A gearbox steers a tow tractor through a flat arm below it. The hub joins the arm to the gearbox's shaft.

Measured downward from the shaft's shoulder, which is 35 mm across:

- The shaft is 25 mm in diameter and 50 mm long. Its key is 8 mm wide, lies from 5 to 45 mm, and reaches 15.5 mm from the axis.
- The arm is 20 mm steel plate with its underside at 62 mm. Its round boss is 72 mm across, and hub and arm become one piece.
- From below, a magnet carrier with a 36 mm flange and an M10 stud in the shaft's end draws the hub up against the shoulder.
- To the side, the nearest fixed part is 40 mm from the axis. Above, the gearbox's fixed face lies 1 mm higher than the shoulder.
- Torque 200 N m, 400 at peak, both ways.
- 200 a year.

At 400 N m the key pushes with 32 kN. Over its 40 mm, and 3 mm of height in the hub, that is 267 MPa, more than S235 stands. Since the steering reverses all day, a keyway that gives would soon rattle. So the hub is of 42CrMo4, preheated for its weld to the arm.

It runs the full 62 mm from the shoulder to the arm's underside, and so takes the whole key. The lower 20 mm are 44 mm across and sit in the arm. Above that it is 48 mm, and the step rests on the plate, which sets the height before welding. At the keyway 6 mm of wall remain below and 8 above.

It is turned from a slug. Welding would pull a finished bore out of round, so the 25 mm bore and the 8 mm keyway are finished only afterwards.

CAD program (CadQuery, mm):

```python
"""Arm hub. Takes the whole length of the gearbox's key; bore and keyway are finished after welding.
Z points up from the arm's underside; the shaft's shoulder is at z = 62."""

import cadquery as cq

FRONT_R = 160
BEAM_Z = 165
BEAM_H = 80
BEAM_TOP = BEAM_Z + BEAM_H / 2
LEVER_T = 20
MOUNT_T = 12
STEER_SHAFT = 25
SHAFT_SEAT = -5
KEY_W = 8
KEY_TOP = 15.8
LEVER_TOP, GEARBOX_Z = FRONT_R + LEVER_T / 2, BEAM_TOP + MOUNT_T


def turned(section):
    """A half section (radius, height) revolved about Z."""
    return cq.Workplane("XZ").polyline(section).close().revolve(360, (0, 0), (0, 1))


ARM_HUB_L, ARM_HUB_R = GEARBOX_Z + SHAFT_SEAT - LEVER_TOP + LEVER_T, 22
ARM_HUB_SECTION = [(STEER_SHAFT / 2 + 0.5, 0), (ARM_HUB_R - 0.5, 0), (ARM_HUB_R, 0.5), (ARM_HUB_R, LEVER_T), (24, LEVER_T), (24, ARM_HUB_L - 1), (23, ARM_HUB_L),
                   (STEER_SHAFT / 2 + 0.5, ARM_HUB_L), (STEER_SHAFT / 2, ARM_HUB_L - 0.5), (STEER_SHAFT / 2, 0.5)]

keyway = cq.Workplane("XY").box(KEY_TOP, KEY_W, ARM_HUB_L, centered=(False, True, False))
hub = turned(ARM_HUB_SECTION).cut(keyway)

result = hub
```
